Soap leaves a hand pump through this spout, which should reach at least 45 mm from the pump's vertical axis, point a little downward and match the head's matt black metal. Distances are from that axis. The spout's root is held in a plastic socket with a 5.8 mm bore from 4 to 12.5 mm, where a 4 mm port feeds it. It then passes through a 6.15 mm hole in the head's steel shell, whose outer face is at 13.75 mm. Both lie on one horizontal line. A 30 N knock downward on the tip mustn't bend it for good, and it is always wet with soap or lotion. The pump sells 300,000 a year.

Tube is the natural stock: 304 stainless, 6 mm outside with a 0.7 mm wall, cut, bent once and painted. It is 0.2 mm tight in the socket and a close fit in the shell's hole.

The first 28 mm are straight, which covers the socket and the hole and leaves a length to clamp for bending. A bend of 17° on a 32 mm radius, over five diameters, keeps the tube from flattening. A 13 mm straight end then brings the outlet's centre to 53.8 mm from the axis.

The knock bends the tube most at the shell: 30 N × 40 mm / 13.9 mm³ = 86 MPa, well under the steel's yield of about 200 MPa.

Both ends have a 0.3 mm outer chamfer, which leads the root into its socket. The 4.6 mm bore passes lotion easily, but can dribble after a press.

The part in CadQuery (millimetres):

```python
"""Spout. Origin: the centre of its root, 4 mm from the pump's axis; Z is up."""

import math

import cadquery as cq

LEAD_IN = 0.3
SPOUT_D = 6
SPOUT_RUN, SPOUT_R, SPOUT_ANGLE, SPOUT_TIP = 28, 32, 17, 13
SPOUT_WALL = 0.7

angle = math.radians(SPOUT_ANGLE)
path = (
    cq.Workplane("XZ")
    .lineTo(-SPOUT_RUN, 0)
    .tangentArcPoint(
        (-SPOUT_R * math.sin(angle), -SPOUT_R * (1 - math.cos(angle))), relative=True
    )
    .polarLine(SPOUT_TIP, 180 + SPOUT_ANGLE)
)

spout = (
    cq.Workplane("YZ")
    .circle(SPOUT_D / 2)
    .circle(SPOUT_D / 2 - SPOUT_WALL)
    .sweep(path)
)
# the outer rim of both ends
spout = spout.faces("%PLANE").edges(cq.selectors.LengthNthSelector(-1)).chamfer(LEAD_IN)

result = spout
```
